A robot's load plate turns on a slewing ring with 168 hardened outer teeth of module 2.5, driven by this gear at one sixth of the gear's own speed. The centres are 245 mm apart. The drive shaft is 20 mm in diameter with a 6 mm key, and delivers 65 Nm at peak. Measured from the shaft's shoulder, the ring's teeth run from 16 to 38 mm, the shaft ends at 28.5 mm, and the load plate sweeps past at 38 mm. Up to 10 mm from the shoulder the shaft stands in a 50 mm bore, and the plate round that bore ends there too. An end screw with a washer 28 mm across and 5 mm thick holds the gear on. It works greased, reversing often, in 300 robots a year.

A sixth of 168 is 28 teeth, so the pitch diameter is 70 mm. The peak tooth force is 65 / 0.035 = 1,860 N. The gear runs against hardened teeth, so I choose 42CrMo4 and induction-harden its skin. The blank is turned, the keyway broached and the teeth hobbed. The bore is ground after hardening.

The toothed part is 22 mm wide and stops 3 mm below the load plate, which leaves 19 mm in mesh. The washer and screw would foul the plate, so they sink into a recess 29 mm across and 6 mm deep.

That recess shortens the bore. A hub 36 mm across and 13 mm long makes up for it, and fits inside the 50 mm bore. The key then bears over 26.5 mm at about 100 MPa. Without the hub it would have some 14 mm and nearly twice the pressure.

The model, in CadQuery:

```python
"""Pinion. z = 0 is the lower face of the toothed part, 13 mm above the shaft's shoulder."""

import math
import cadquery as cq

WASHER_D = 28
MODULE = 2.5
PINION_TEETH = 28
BACKLASH = 0.2
TURN_ANGLE = 142
RING_H = 22
PINION_BORE, PINION_KEY, PINION_RECESS, PINION_HUB = 20, 6, 6, (36, 13)  # 100 MPa on the key at the drive's peak


def sin(a):
    return math.sin(math.radians(a))


def cos(a):
    return math.cos(math.radians(a))


def polar(r, a):
    return r * cos(a), r * sin(a)


def disc(d, z0, z1):
    return cq.Workplane("XY", origin=(0, 0, z0)).circle(d / 2).extrude(z1 - z0)


def teeth(count, phase=0):
    """An involute spur gear's outline, 20 degrees, with a tooth on the angle phase."""
    pitch = MODULE * count / 2
    base, root, tip = pitch * cos(20), pitch - 1.25 * MODULE, pitch + MODULE
    involute = lambda r: math.degrees(math.sqrt(max(r * r / base ** 2 - 1, 0)) - math.acos(min(base / r, 1)))
    half = lambda r: 90 / count - math.degrees(BACKLASH / 4 / pitch) + involute(pitch) - involute(r)
    gear = cq.Workplane("XY").moveTo(*polar(root, phase - half(root)))
    for k in range(count):
        a = phase + k * 360 / count
        rise, fall = ([polar(r, a + way * half(r)) for r in (root, pitch, tip)] for way in (-1, 1))
        gear = gear.threePointArc(rise[1], rise[2]).lineTo(*fall[2]).threePointArc(fall[1], fall[0])
        if k < count - 1:
            gear = gear.lineTo(*polar(root, a + 360 / count - half(root)))
    return gear.close()


def keyway(d, key, z0, z1):
    slot = cq.Workplane("XY", origin=(0, 0, z0)).box(
        d / 2 + key / 2 - 0.2, key, z1 - z0, centered=(False, True, False)
    )
    return disc(d, z0, z1).union(slot)


PINION_PHASE = (TURN_ANGLE + 90 + 180 / PINION_TEETH) % (360 / PINION_TEETH)  # from the keyway

result = (
    teeth(PINION_TEETH, PINION_PHASE)
    .extrude(RING_H)
    .cut(disc(WASHER_D + 1, RING_H - PINION_RECESS, RING_H))
    .union(disc(PINION_HUB[0], -PINION_HUB[1], 0))
    .cut(keyway(PINION_BORE, PINION_KEY, -PINION_HUB[1], RING_H))
)
```
